The detachable tail of an unmanned aircraft plugs into a fixed socket without tools, and this piece is the tail's half of the joint. Measured from the socket's end face, the socket has a 50 mm bore, an electrical receptacle that meets its round plug, 45.9 mm across, 65 mm inside, and two 4.2 mm holes, 10.5 mm deep, on a 28.4 mm radius and 150 degrees apart; a carbon tail tube, 60 mm outside and 57 mm inside, begins 10 mm outside the face, and a screwed collar with 64 mm of room inside pulls toward the socket through a lip with a 60.5 mm bore. The plug's nose is 6 mm long and must not meet the receptacle before the tail is turned right, a hard landing bends the joint with an estimated 170 N m, wires run through the middle, and 60 are needed a year.

Round fits on one axis call for turning. I start from 7075 tube, since the joint is slid and clamped at every rigging, and anodise it because it sits against carbon.

The spigot is 49.92 mm across and 65 mm long, so it slides in the socket with 0.08 mm of play. Its bore is 46 mm, to hold the plug. The landing moment gives 170,000 / 3,407 mm³ = 50 MPa there, a tenth of the yield stress. Behind it, a flange 63.5 mm across and 10 mm thick fills the space between socket and tube, and gives the collar's lip 1.5 mm to pull on all round. The rear plug, 56.8 mm across and 60 mm long, is bonded into the tube and bored out to 52 mm to save weight.

Two 4 mm pins sit 8 mm deep in the flange and stand out 10 mm. They enter 4 mm before the electrical plug does, and fit one way only. Two radial 3.1 mm holes take keys for the bonded joints.

The model, in FreeCAD:

```python
"""Tail ferrule. z runs aft along the tail's axis, out of the socket, whose end face lies at z = 473; -y is up."""

import FreeCAD as App
import Part
from FreeCAD import Vector

BOND = 0.1  # glue line
TAIL_TUBE_BORE = 57
TAIL_TUBE_Y = (483, 1062)
SOCKET_Y = (400, 473)
SOCKET_BORE = 50
FERRULE_Y, FERRULE_BORE, FERRULE_FLANGE = (408, 543), 46, 63.5
FERRULE_STEP = (52, 488)  # its wider bore, and where that begins
CLOCK_PIN_IN = 8
CLOCK_PIN_HOLES = (4.1, 4.2)
CLOCK_PIN_R, CLOCK_PIN_ANGLES = 28.4, (90, 240)  # they fit one way only
KEY_HOLE = 3.1
PLUG_KEY = (412, 18.8, 6)
TUBE_KEY = (525, 24, 6)


def turned(profile):
    """A body of revolution about z from points (radius, z)."""
    points = [Vector(r, 0, z) for r, z in profile]
    face = Part.Face(Part.makePolygon(points + points[:1]))
    return face.revolve(Vector(0, 0, 0), Vector(0, 0, 1), 360)


CLOCK_PINS = [App.Rotation(Vector(0, 0, 1), -angle).multVec(Vector(CLOCK_PIN_R, 0, 0)) for angle in CLOCK_PIN_ANGLES]


def key_hole(key):
    return Part.makeCylinder(KEY_HOLE / 2, 40 - key[1], Vector(0, -key[1], key[0]), Vector(0, -1, 0))


(y0, y1), face, back, (wide, step) = FERRULE_Y, SOCKET_Y[1], TAIL_TUBE_Y[0], FERRULE_STEP
bore, spigot, flange, plug = FERRULE_BORE / 2, SOCKET_BORE / 2 - 0.04, FERRULE_FLANGE / 2, TAIL_TUBE_BORE / 2 - BOND
ferrule = turned([(bore, y0), (spigot - 1, y0), (spigot, y0 + 1), (spigot, face), (flange, face), (flange, back), (plug, back), (plug, y1 - 0.7), (plug - 0.7, y1), (wide / 2, y1), (wide / 2, step), (bore, step)])
for place in CLOCK_PINS:
    ferrule = ferrule.cut(Part.makeCylinder(CLOCK_PIN_HOLES[0] / 2, CLOCK_PIN_IN, place + Vector(0, 0, face)))
for key in (PLUG_KEY, TUBE_KEY):
    ferrule = ferrule.cut(key_hole(key))

result = ferrule
Part.show(result)
```
